Between knee and ankle of a 2.2 kg walking robot, this piece holds the knee servo and turns on the foot's servo. The knee servo's case is 40.4 x 20 mm, with its output 10.1 mm from the upper end, its floor 26.7 mm below the ears, and one ear with two holes 34.85 mm below the axis; a bush with a 7.2 mm cup, held by an M3 screw, sits opposite the output. The thigh's yoke, 52 mm across, swings round both: its 3.5 mm cheek turns on the bush, 3 mm beyond the servo's floor, and its base passes 14.5 mm from the knee axis. The ankle axis runs front to back, square to the knee axis, 43 mm below it and 7.2 mm from the ears toward the servo's floor. Its 20 mm round horn, with four holes on a 14 mm circle, faces the piece 10 mm in front of the knee axis; a 10.5 mm bush enters from behind, where the foot's post begins at 10.5 mm, and one M3 screw passes through bush, shin and horn. The foot's floor is 11 mm below the ankle axis. Each servo stalls at 1.96 N m, the weight is 22 N, and five are needed a year.

The two axes cross at right angles only 43 mm apart, so the servo's holder and the ankle's hub are made as one piece of sintered PA12. The knee axis stands upright in the printer, to keep the bush's stub round.

The hub is a tongue 20 mm across and 20 mm long. It matches the horn in front, and leaves 0.5 mm to the post behind and 1 mm to the foot's floor. Four screws come through the horn into 8 mm deep pilots; at stall each takes 1.96 / (4 x 0.007) = 70 N. The rear face has a seat 10.7 mm wide and 2 mm deep for the bush, and a 3.4 mm hole runs right through for the long screw.

Above the tongue, a block carries the servo's ear. The tongue is cut back level with that block, so that the ear lies flat. Walls 1.6 mm thick round the servo's floor take its torque, and a clip holds its lead.

The model, in OpenSCAD:

```openscad
// Left shin.

$fn = 96;
eps = 0.01;

PLAY = 0.2;  // printed pieces that are pushed together
GAP = 0.5;  // between faces that pass each other
LEAD = 0.4;  // lead-in chamfers
CLEAR_3 = 3.4;
PILOT_22 = 1.75;
INSERT_D = 4;
SERVO_L = 40.4;
SERVO_W = 20;
SERVO_NEAR = 10.1;  // from the output's axis to the near end
SERVO_FAR = SERVO_L - SERVO_NEAR;
SERVO_UP = 10;
SERVO_DOWN = 26.7;
EAR_PITCH = 49.5;
EAR_ACROSS = 10;
FAR_HOLES = [for (s = [-1, 1]) [SERVO_NEAR - SERVO_L / 2 - EAR_PITCH / 2, s * EAR_ACROSS / 2]];
COLLAR_H = 1.6;
SPLINE_H = 3.8;
SPLINE_TIP = SERVO_UP + COLLAR_H + SPLINE_H;
HORN_WEB = 1.2;
HORN_TOP = SPLINE_TIP + HORN_WEB;
DISC_D = 20;
DISC_CIRCLE = 14;
DISC_HOLES = [for (a = [-1, 1], b = [-1, 1]) [a * DISC_CIRCLE / sqrt(8), b * DISC_CIRCLE / sqrt(8)]];
HORN_FLOOR = 2.2;
LIMB_W = 20;
YOKE_SPAN = 52;
CHEEK_T = 3.5;
SERVO_Z = YOKE_SPAN / 2 - HORN_FLOOR - HORN_TOP;
PLATE_IN = SERVO_Z - SERVO_DOWN;
PLATE_OUT = CHEEK_T + GAP - YOKE_SPAN / 2;
// the nest round the servo's floor cap; its walls end inside the yoke's sweep
NEST_WALL = 1.6;
NEST_H = 7.2;
NEST_REACH = 7;
NEST_LIP_W = 12;
NEST_W = SERVO_W + 2 * (PLAY + NEST_WALL);
NEST_END = SERVO_NEAR + PLAY + NEST_WALL;
NEST_TOP = PLATE_OUT + NEST_H;
// the block under the far ear
BLOCK_IN = SERVO_FAR + PLAY;
BLOCK_OUT = 38;
// holds the lead on the nest's wall
CLIP_X = -12;
CLIP_L = 4;
CLIP_WAY = 3.4;
CLIP_T = 1.2;
// carries the idler bush
STUB_D = 7;
STUB_H = 1.5;
BUSH_D = 10.5;
SHIN_L = 43;
POST_L = 8;  // depth of the screws' pilots
ANKLE_BUSH_SUNK = 2;
LIP_H = 2;

room = SERVO_W / 2 + PLAY;

function both(size) = [-size / 2, size / 2];

// A box between two values on each axis.
module block(x, y, z) {
    translate([x[0], y[0], z[0]])
        cube([x[1] - x[0], y[1] - y[0], z[1] - z[0]]);
}

// A hole up from a point on a face, with a lead-in at its mouth.
module bore(d, depth, lead = 0) {
    translate([0, 0, -eps]) {
        cylinder(d = d, h = depth + eps);
        if (lead > 0)
            cylinder(r1 = d / 2 + lead + eps, r2 = d / 2, h = lead + eps);
    }
}

// Pilots of the four screws that come through a round horn, and the centre screw's hole.
module disc_seat() {
    for (hole = DISC_HOLES)
        translate(hole) bore(PILOT_22, POST_L, LEAD);
    bore(CLEAR_3, LIMB_W + eps);
}

// Stands out from the side plate.
module idler_stub() {
    translate([0, 0, PLATE_OUT - STUB_H]) {
        cylinder(r1 = STUB_D / 2 - LEAD, r2 = STUB_D / 2, h = LEAD);
        translate([0, 0, LEAD])
            cylinder(d = STUB_D, h = STUB_H - LEAD + eps);
    }
}

// The space for the servo's floor cap, with a chamfer along the tops of the walls.
module nest_pocket() {
    edge = [
        [room, PLATE_IN],
        [room, NEST_TOP - LEAD],
        [room + LEAD, NEST_TOP],
        [room + LEAD, NEST_TOP + eps]
    ];
    translate([-BLOCK_IN, 0, 0])
        rotate([90, 0, 90])
            linear_extrude(BLOCK_IN + NEST_REACH + eps)
                polygon(concat(edge, [for (i = [3:-1:0]) [-edge[i][0], edge[i][1]]]));
}

module nest() {
    edge = [[NEST_END, NEST_LIP_W / 2], [NEST_REACH, NEST_W / 2], [-BLOCK_OUT, NEST_W / 2]];
    difference() {
        union() {
            translate([0, 0, PLATE_OUT])
                linear_extrude(PLATE_IN - PLATE_OUT)
                    polygon(concat(edge, [for (i = [2:-1:0]) [edge[i][0], -edge[i][1]]]));
            block([-BLOCK_OUT, NEST_REACH], both(NEST_W), [PLATE_OUT, NEST_TOP]);
        }
        nest_pocket();
    }
    block([SERVO_NEAR + PLAY, NEST_END], both(NEST_LIP_W), [PLATE_IN - eps, PLATE_IN + LIP_H]);
}

module clip() {
    outer = SERVO_W / 2 + CLIP_WAY;
    difference() {
        block([CLIP_X - CLIP_L, CLIP_X], [room + LEAD, outer + CLIP_T],
              [NEST_TOP - NEST_WALL, NEST_TOP + CLIP_WAY + CLIP_T]);
        block([CLIP_X - CLIP_L - eps, CLIP_X + eps], [room, outer],
              [NEST_TOP, NEST_TOP + CLIP_WAY]);
    }
}

// The nest round a limb servo's floor cap takes its torque; the block under its ear takes the screws.
// The servo shuts the clip over its own lead.
module servo_holder() {
    difference() {
        union() {
            nest();
            block([-BLOCK_OUT, -BLOCK_IN], both(LIMB_W), [PLATE_OUT, SERVO_Z]);
            clip();
            idler_stub();
        }
        // the insert for the bush's screw
        translate([0, 0, PLATE_OUT - STUB_H])
            bore(INSERT_D, STUB_H + PLATE_IN - PLATE_OUT + eps);
        for (hole = FAR_HOLES)
            translate([hole[0], hole[1], SERVO_Z])
                rotate([180, 0, 0])
                    bore(PILOT_22, POST_L, LEAD);
    }
}

// Holds the knee servo; its round tongue takes the ankle's horn in front and the ankle's bush behind.
// x points up the leg, y to the back, and z along the knee axis toward the servo's output; z = 0 is level with the ankle axis.
module left_shin() {
    front = -LIMB_W / 2;
    difference() {
        union() {
            difference() {
                translate([-SHIN_L, front, 0])
                    rotate([-90, 0, 0])
                        cylinder(d = DISC_D, h = LIMB_W);
                block([-BLOCK_OUT, -BLOCK_IN], both(LIMB_W + 2 * eps), both(DISC_D + 2 * eps));
            }
            servo_holder();
        }
        translate([-SHIN_L, front, 0])
            rotate([-90, 0, 0])
                disc_seat();
        translate([-SHIN_L, -front, 0])
            rotate([90, 0, 0])
                bore(BUSH_D + PLAY, ANKLE_BUSH_SUNK, LEAD);
    }
}

left_shin();
```
